A gear motor's plastic output shaft has to drive a crank beyond a plywood wall. Design the link; there is one at each end of the motor, so 40,000 a year.

Distances from the floor of the motor's bore:
- 0 to 8 mm: bore, 1.9 mm diameter, in acetal
- 8.25 to 10.75 mm: plywood with a 2.3 mm hole
- 11 to 16 mm: the crank's round bore, 2.05 mm, narrowing to 1.9 mm at its end
- 16 to 21 mm: the crank's D bore, 1.9 mm diameter, flat 0.3 mm from the axis

It must carry the 40 mN m stall torque, plus 20 N of side load at 23.5 mm. Our works press it into the motor; pupils press the crank on. The two cranks have to end up in phase with no adjustment.

The crank's bore is only 2.05 mm, so a 2 mm steel stub links it to the motor. It is round for 16 mm, from the bore's floor to the ledge in the crank.

Phase comes from the tip: a D of 1.8 mm diameter, 4.5 mm long, with its flat 0.28 mm from the axis. That leaves 0.02 mm to the crank's flat, so the crank goes on in one position only. The works press both stubs in with their flats in one plane.

C45 is chosen for strength at this diameter. Until the plywood helps, the side load bends the stub at the mouth of the motor's bore with 20 × 15.5 / 0.785 = 395 MPa. One blow forms the tip and a trim die cuts the flat. The motor's end gets a straight knurl, 6 mm long, to carry torque in the acetal; that grip is still to be tested. Chamfers lead both ends in.

The part in FreeCAD (millimetres):

```python
"""Drive shaft. The knurled end stands on z = 0; the knurl, 2.1 mm over its crests, is drawn plain. The works press both shafts to the floors of the gear motor's bores, in a jig
that holds their two flats in one plane; so the drive cranks go on in phase, and in no other way."""

import math

import FreeCAD as App
import Part
from FreeCAD import Vector

PLY = 2.5
BODY_GAP = 37.5  # between the body plates
SHAFT_D = 2
END_PLAY = 0.25  # between the plywood and the crank; the shaft's shoulder sets it
LEAD_IN = 0.3
KEY_D = 1.8  # the drive shaft's D-shaped tip
KEY_L = 4.5
KEY_FLAT = 0.3  # from the axis to the flat in the crank
KEY_PLAY = 0.02  # off the tip's flat
HUB_DEPTH = 5  # to the ledge that a shaft stops on
OUTPUT_L = 37
OUTPUT_BORE_L = 8
BODY_IN = BODY_GAP / 2
BODY_OUT = BODY_IN + PLY
CRANK_IN = BODY_OUT + END_PLAY
LEDGE_AT = CRANK_IN + HUB_DEPTH
DRIVE_AT = OUTPUT_L / 2 - OUTPUT_BORE_L
DRIVE_L = LEDGE_AT - DRIVE_AT  # without its tip


def key_section(diameter, flat):
    """A D whose flat faces +X."""
    radius = diameter / 2
    half = math.sqrt(radius**2 - flat**2)
    top, bottom = Vector(flat, half, 0), Vector(flat, -half, 0)
    arc = Part.Arc(top, Vector(-radius, 0, 0), bottom).toShape()
    line = Part.LineSegment(bottom, top).toShape()
    return Part.Face(Part.Wire([arc, line]))


stub = Part.makeCylinder(SHAFT_D / 2, DRIVE_L)
stub = stub.makeChamfer(LEAD_IN, [e for e in stub.Edges if e.CenterOfMass.z < 0.001])

tip = key_section(KEY_D, KEY_FLAT - KEY_PLAY).extrude(Vector(0, 0, KEY_L))
tip = tip.makeChamfer(LEAD_IN, [e for e in tip.Edges if e.CenterOfMass.z > KEY_L - 0.001])

result = stub.fuse(tip.translated(Vector(0, 0, DRIVE_L))).removeSplitter()
Part.show(result)
```
